On the output end of a sealed hollow-shaft reducer, a plate must hold the upper shaft bearing and give the robot arm its mounting face. Zero is its seat on an 85 mm gear ring whose face has an O-ring at 66 to 70 mm: a 47 mm ball bearing, 7 mm wide, reaches up to 3.2 mm under a 0.2 mm shim and pushes outward with 245 N; a 43 mm seal, 4 mm wide, closes the 35 mm shaft above it; a flexing toothed rim, up to 63 mm across when bent, stands up to 0.5 mm; and inside 56 mm diameter a flexible bearing turns below -4.3 mm. The arm centres on 66.5 mm and clamps with sixteen M4 screws on a 77 mm circle, beside four M3 cap screws of the unit's own; up to 283 N m passes through at 0 to 70 °C, in 5,000 units a year.

The bearing must run true to the gear ring, so its seat and the 85 mm rim are bored in one chucking. C45 keeps that fit when warm. It is forged, turned, milled and zinc plated.

The plate is 4.7 mm thick, with a 66.5 mm boss rising 3.5 mm for the arm and the seal. The bearing needs more depth than that, so a hub of 52 mm reaches 3 mm below the seat, 1.3 mm short of the flexible bearing. Between hub and seat, a pocket 2 mm deep gives the flexing rim 1.5 mm of headroom and holds grease.

A web of 0.8 mm separates the shim from the seal. The 2.2 mm rim centres the plate without covering much of the gear ring. The cap screws sit in recesses 3.3 mm deep, so their heads stay below the mounting face. The underside stays flat where the O-ring presses.

The model, in build123d:

```python
"""Cover."""

from build123d import *

BREAK = 0.3
LEAD_IN = 0.5
INNER_CIRCLE, INNER_HOLES = 77, 16
MOUNT_HOLE = 4.5
SCREWS = 4
SCREW_HOLE = 3.4
SCREW_RECESS = 6.5
UPPER_SEAL = (35, 43, 4)
UPPER_BEARING = (35, 47, 7)  # 6807 C3: the tight seat takes up a normal clearance
SEAL_STOP, SEAL_STOP_HEIGHT = 1, 1  # from the seal to the bearing, web and shim together; and how far the web stands in from the seal's bore
SHIM = 0.2
SPLINE_D = 85
COVER_D, COVER_PLATE, COVER_RIM, COVER_EDGE = 89, 4.7, 2.2, 0.6
COVER_BOSS_D, COVER_BOSS_HEIGHT, COVER_BOSS_EDGE, COVER_BOSS_FILLET = 66.5, 3.5, 0.8, 0.4
COVER_HUB_D, COVER_HUB_LENGTH = 52, 3
POCKET_D, POCKET_DEPTH, POCKET_FILLET = 65, 2, 1  # room for the flexspline's rim and for grease
COVER_RECESS_DEPTH = 3.3
COVER_TOP = COVER_PLATE + COVER_BOSS_HEIGHT
COVER_SEAL_SEAT = COVER_TOP - UPPER_SEAL[2]
COVER_BEARING_SEAT = COVER_SEAL_SEAT - SEAL_STOP + SHIM


def outline(corners):
    """Points (radius, z) through corners (diameter, z) or (diameter, z, chamfer)."""
    spots = [Vector(corner[0] / 2, corner[1]) for corner in corners]
    points = []
    for k, (corner, spot) in enumerate(zip(corners, spots)):
        if len(corner) == 2:
            points.append(spot)
        else:
            points += [spot + (spots[n % len(spots)] - spot).normalized() * corner[2] for n in (k - 1, k + 1)]
    return [(point.X, point.Y) for point in points]


def section(corners, fillets=()):
    """The half section of a turned piece; fillets are (diameter, z, radius)."""
    with BuildSketch(Plane.XZ) as half:
        with BuildLine():
            Polyline(outline(corners), close=True)
        make_face()
        for d, z, radius in fillets:
            fillet(half.vertices().sort_by_distance((d / 2, z, 0))[0], radius)
    return half.sketch


def mounting_holes(circle, count):
    """The host's holes stand half a pitch off the unit's own screws."""
    return PolarLocations(circle / 2, count, start_angle=180 / count)


def screw_holes(circle):
    return PolarLocations(circle / 2, SCREWS)


stop = UPPER_SEAL[1] - 2 * SEAL_STOP_HEIGHT
with BuildPart() as cover:
    revolve(section([
        (UPPER_BEARING[1], -COVER_HUB_LENGTH, LEAD_IN), (COVER_HUB_D, -COVER_HUB_LENGTH, LEAD_IN), (COVER_HUB_D, POCKET_DEPTH), (POCKET_D, POCKET_DEPTH),
        (POCKET_D, 0), (SPLINE_D, 0), (SPLINE_D, -COVER_RIM, BREAK), (COVER_D, -COVER_RIM, BREAK), (COVER_D, COVER_PLATE, COVER_EDGE),
        (COVER_BOSS_D, COVER_PLATE), (COVER_BOSS_D, COVER_TOP, COVER_BOSS_EDGE), (UPPER_SEAL[1], COVER_TOP, BREAK),
        (UPPER_SEAL[1], COVER_SEAL_SEAT), (stop, COVER_SEAL_SEAT), (stop, COVER_BEARING_SEAT), (UPPER_BEARING[1], COVER_BEARING_SEAT),
    ], fillets=[(COVER_BOSS_D, COVER_PLATE, COVER_BOSS_FILLET), (COVER_HUB_D, POCKET_DEPTH, POCKET_FILLET), (POCKET_D, POCKET_DEPTH, POCKET_FILLET)]), Axis.Z)
    with mounting_holes(INNER_CIRCLE, INNER_HOLES):
        Hole(MOUNT_HOLE / 2)
    with Locations((0, 0, COVER_PLATE)), screw_holes(INNER_CIRCLE):
        CounterBoreHole(SCREW_HOLE / 2, SCREW_RECESS / 2, COVER_RECESS_DEPTH)

result = cover.part
```
